This part holds the motor in a robot arm's two biggest joints, with brake and sensors on its closed end. Heights run from its open end, on the joint's axis, in mm. There a plate 110 across meets it, with eight M5 screws on a 100 circle from 0° and a spigot 84.92 across. Stator: 84.92 across, stack from 9 to 49, windings 81 across up to 54. Rotor bearing 25 x 37 x 7 from 55, then a 0.6 spring washer; the shaft passes out. The closed end's face is at 64.1. It takes M3 screws on radius 23.5 at 60°, 180° and 300°, on 23.7 at 143° and 164°, on 23.9 at 220.4° and 259.6°, and a pressed 4 mm post, 4.3 deep, on 23.6 at 79.2°, loaded sideways with 280 N. The leads' plug needs 18 x 7 at 0°, radius 37. 100 a year.

Rotor and stator must share one axis, so the stator's bore and the bearing's seat are turned from the open end in one chucking. The material is 6061 aluminium, which also leads the motor's heat away.

The 85 mm bore leaves 0.04 mm round the stator for adhesive, and the stack stops against a step at 49 mm. The plate's spigot centres in the same bore. The wall is 2.5 mm thick, and a 110 mm flange, 4.5 mm thick, takes the eight screws.

The closed end is 9.1 mm thick. That holds the 37 mm bearing seat, a 1.5 mm lip behind the spring washer, and blind M3 threads 6.5 mm deep, so no chips or screws come through to the windings. The brake post sits in a reamed hole: 280 N over 4 x 4.3 mm is 16 MPa on average, and roughly 120 at the hole's mouth because the load acts above it, and 3 mm of metal remains between it and the bearing. A slot 18 x 7 mm lets the leads out with their plug on.

CAD program (OpenSCAD, mm):

```openscad
// Large motor can. Its open end lies at z = -11 and its closed end's face at z = 53.1, so a height from the open end is z + 11.

$fn = 96;
eps = 0.01;

PITCH = 0.5;      // M3
TAP_DRILL = 2.5;  // M3
CLEAR = 5.5;      // M5
STANDOFF_CIRCLE = 23.5;
BRAKE_ANGLE = 122;
READER_ANGLE = 240;
EAR_AT = [22.5, 8];
PAWL_AT = [17.3, -16];
POST_SHANK = [4, 4.3];
SOLENOID_EARS = [23.7, [21, 42]];
LEAD_SLOT = [7, 18];

// z runs along the joint's axis toward the cap, from the axis of the branch, which points along x.
out = 90;  // to the middle of the band at the output
band = 13;
seal = 5;
race_h = 18;  // crossed roller bearing
spline_r = 55;  // strain wave gear
gear_h = 44;
gear_circle = 50;
screw = 5;
count = 8;
stator_r = 42.5;  // motor
stack = 40;
winding = 5;
bearing = [25, 37, 7];  // bore, outside, width

z_end = band / 2 - out;
z_race = z_end + seal + 1;
z_ledge = z_race + race_h;
z_gear = z_ledge + gear_h;
flange = screw - 0.5;  // thickness of the can's flange
z_stator = z_gear + flange + 4;
z_stator_top = z_stator + stack + 2 * winding;
z_rear = z_stator_top + 1;  // underside of the rotor's bearing
z_can = z_rear + bearing[2] + 2.1;
seat = bearing[1] / 2;
can_r = stator_r + 2.5;

low = z_gear + flange;
lip = seat - 1.6;
stop = z_stator + winding + stack;

module motor_can_profile() {
    polygon([
        [stator_r, low + 0.4], [stator_r + 0.4, low],
        [spline_r, low], [spline_r, low + flange],
        [can_r, low + flange],
        [can_r, z_can - 0.5], [can_r - 0.5, z_can],
        [lip, z_can], [lip, z_can - 1.5],
        [seat, z_can - 1.5],
        [seat, z_rear + 0.3], [seat + 0.3, z_rear],
        [stator_r - 1, z_rear], [stator_r - 1, stop],
        [stator_r, stop]
    ]);
}

// A blind hole down from z = 0.
module bore(d, depth) {
    translate([0, 0, -depth]) cylinder(d = d, h = depth + 1);
}

// A blind thread has three pitches of core hole under it.
module tap(d, depth) {
    bore(d, depth);
    bore(TAP_DRILL, depth + 3 * PITCH);
}

// The motor's leads pass here with their plug on.
module lead_slot() {
    hull()
        for (side = [-1, 1])
            translate([stator_r - 5.5, side * (LEAD_SLOT[1] - LEAD_SLOT[0]) / 2])
                circle(d = LEAD_SLOT[0]);
}

module can_screw_points() {
    for (k = [0 : 2])
        rotate(60 + 120 * k) translate([STANDOFF_CIRCLE, 0]) children();
    for (angle = SOLENOID_EARS[1])
        rotate(BRAKE_ANGLE + angle) translate([SOLENOID_EARS[0], 0]) children();
    for (side = [-1, 1])
        rotate(READER_ANGLE) translate([EAR_AT[0], side * EAR_AT[1]]) children();
}

module motor_can_holes() {
    for (k = [0 : count - 1])
        rotate(360 * k / count) translate([gear_circle, 0, low - 1])
            cylinder(d = CLEAR, h = flange + 1.5);
    translate([0, 0, z_can]) {
        can_screw_points() tap(3, 6.5);
        rotate(BRAKE_ANGLE) translate(PAWL_AT)
            bore(POST_SHANK[0], POST_SHANK[1] + 0.2);
    }
}

module motor_can() {
    difference() {
        rotate_extrude($fn = 360) motor_can_profile();
        translate([0, 0, z_rear - eps])
            linear_extrude(z_can - z_rear + 2 * eps) lead_slot();
        motor_can_holes();
    }
}

motor_can();
```
